Three levers of a clockwork movement each swing on a fixed upright post on top of a brass plate. One design should do for all three.

The plate is 2 mm thick, with a reamed hole of 2 mm for each post. Nothing may stand out below it. Measured from the plate's upper face, the lever's brass hub starts at 0.3 mm and is 2.8 mm long, with a bore of 1.5 mm. Its lower end is 2.55 mm across on two levers and 2.8 mm on the third. Over one of the posts a flat link sweeps to and fro, with its underside 4.8 mm above the plate.

The worst lever carries 10 N mm on an arm of 15.5 mm; reckon with 1 N sideways on the post, 2.7 mm above the plate. The levers swing up to 16 degrees, slowly, with a drop of clock oil.

A clockmaker must be able to lift a lever off with pliers and put it back with the same end play. Quantity: 900 a year.

The post is turned from free-cutting steel, which runs well in a brass hub.

Its foot is 2.02 mm in diameter and is pressed into the 2 mm hole. It is 1.9 mm long, so it ends 0.1 mm short of the plate's lower face. A collar of 2.6 mm stands on the plate and carries the hub at 0.3 mm.

Above it the journal is 1.47 mm, which gives 0.03 mm of play. The bending stress at the collar is 1 N × 2.4 mm over a section modulus of 0.31 mm³, about 8 MPa, so the bore and not the strength sets the size.

A 0.5 mm cross hole takes a standard taper pin, which pulls out with pliers. The hole's lower edge lies 0.1 mm above the hub, and that is the end play each time. The post rises to 4.5 mm, so there is metal above the pin, and 0.3 mm of air under the link.

The part in CadQuery (millimetres):

```python
"""Lever post."""

import cadquery as cq

PRESS = 0.02
PLAY = 0.1
SEAT = 2
CROSS_PIN = 0.5
PLATE_T = 2
TOP_Z = 24
TOP = TOP_Z + PLATE_T
LEVER_Z = TOP + 0.3
POST_D = 1.5
POST_PLAY = 0.03
HUB_SEAT = 2.6
HUB_L = 2.8

LEVER_RISE = LEVER_Z - TOP

post_pin = LEVER_RISE + HUB_L + PLAY + CROSS_PIN / 2

part = (
    cq.Workplane("XY", origin=(0, 0, -PLATE_T + PLAY))
    .circle((SEAT + PRESS) / 2)
    .extrude(PLATE_T - PLAY)
    .faces(">Z")
    .workplane()
    .circle(HUB_SEAT / 2)
    .extrude(LEVER_RISE)
    .faces(">Z")
    .workplane()
    .circle((POST_D - POST_PLAY) / 2)
    .extrude(HUB_L + 1.4)
    .faces("<Z or >Z")
    .edges()
    .chamfer(0.2)
)

cross_hole = (
    cq.Workplane("YZ", origin=(0, 0, post_pin))
    .circle(CROSS_PIN / 2)
    .extrude(2, both=True)
)

result = part.cut(cross_hole)
```
